Job: the free-running wheel at the rear of a robot's track, 600 a year.

The track belt is 100 wide. Its tooth roots must lie 69.1 from the wheel's axis so that both runs stay parallel. The teeth are 2.5 high and need no drive here. A centre guide reaches 6.5 inward from the tooth roots, 13 wide at its root and 8 at its tip, and steers the belt.

The wheel turns on a fixed 15 mm axle with two ball bearings of 15 x 32 x 9, whose outer faces are 36 apart, centred on the belt. On the body side a fixed fork and its studs reach to 40 mm from the belt's centre plane, and up to 55 from the axis.

Tension is 200 N in each run when cold, and may reach 1,200 N at 70 °C. Expect water and grit, and no lubrication.

The belt only has to roll round this wheel, so its face is smooth and carries the tooth tips: 69.1 less 2.5 gives a radius of 66.6. I turn it from acetal, which stands water and grit without paint or grease.

A 36 mm web holds both bearings in seats 31.91 across and 9 deep, a press fit of 0.09. The bore behind them is 28, so each outer ring has a shoulder. The press holds only up to about 48 °C: at 70 °C the acetal has outgrown the steel by 0.16, and the rings sit with 0.07 of play. The wheel still can't come off, because its shoulders lie between the two bearings, which are clamped on the axle. But the rings can creep and wear their seats, so feel the wheel for play at each service.

Both sides are dished to 120 diameter and 32 deep. The inner dish clears the fork by 5 mm; the outer one makes the wheel symmetrical. The rim is 6.6 thick. With 2,400 N on the wheel, each 32 mm overhang takes 768 N, which bends a band 133 x 6.6 with about 13 MPa. Acetal carries that.

The guide's groove, 8.6 wide at its floor, goes 4.5 into the face, right over the web where there is depth. Three 22 mm holes lighten the web.

The model, in CadQuery:

```python
"""Idler."""

import math
import cadquery as cq

SIDES = (-1, 1)  # the wheel's two faces, along Z
PLASTIC_PRESS = 0.09
EDGE = 0.5  # lead-in chamfer
TRACK_W = 100
PULLEY_R = 69.1
TOOTH_H = 2.5
GROOVE_FLOOR, GROOVE_DEPTH, GROOVE_FLANK = 8.6, 7, 20  # measured from the belt's tooth roots
DISH_D = 120
WINDOWS = 3
WINDOW_D = 22
WINDOW_R = 43
IDLER_TURN = 170
IDLER_R, IDLER_WEB = PULLEY_R - TOOTH_H, 36
IDLER_BEARING = (15, 32, 9)
SEAT_STEP = 4  # how much smaller the bore behind a seat is


def rod(d, z0, z1):
    """A cylinder along Z from z0 to z1."""
    return cq.Workplane("XY", origin=(0, 0, min(z0, z1))).circle(d / 2).extrude(abs(z1 - z0))


def guide_groove(r, z, sunk=0):
    """The groove for the belt's guide in a wheel of radius r; sunk is how much of its depth the belt's teeth take up."""
    floor = r - GROOVE_DEPTH + sunk
    mouth = GROOVE_FLOOR / 2 + (r + 1 - floor) * math.tan(math.radians(GROOVE_FLANK))
    return (
        cq.Workplane("XZ")
        .polyline([(floor, z - GROOVE_FLOOR / 2), (r + 1, z - mouth), (r + 1, z + mouth), (floor, z + GROOVE_FLOOR / 2)])
        .close()
        .revolve(360, (0, 0), (0, 1))
    )


def make_wheel(r, length, bearing, web, groove_z=0):
    """A smooth grooved wheel about z = 0 with a bearing seat in each face of its web."""
    seat, bore = bearing[1] - PLASTIC_PRESS, bearing[1] - SEAT_STEP
    wheel = rod(2 * r, -length / 2, length / 2).faces("|Z").edges().chamfer(1)
    wheel = wheel.cut(rod(bore, -length, length))
    for k in SIDES:
        if web < length:
            wheel = wheel.cut(rod(DISH_D, k * web / 2, k * length / 2))
        wheel = wheel.cut(rod(seat, k * (web / 2 - bearing[2]), k * web / 2))
    wheel = (
        wheel.edges("%CIRCLE")
        .filter(lambda e: abs(2 * e.radius() - seat) < 1e-3 and abs(abs(e.Center().z) - web / 2) < 1e-3)
        .chamfer(EDGE)
    )
    return wheel.cut(guide_groove(r, groove_z, TOOTH_H))


windows = (
    cq.Workplane("XY")
    .polarArray(WINDOW_R, IDLER_TURN, 360, WINDOWS)
    .circle(WINDOW_D / 2)
    .extrude(TRACK_W, both=True)
)

result = make_wheel(IDLER_R, TRACK_W, IDLER_BEARING, IDLER_WEB).cut(windows)
```
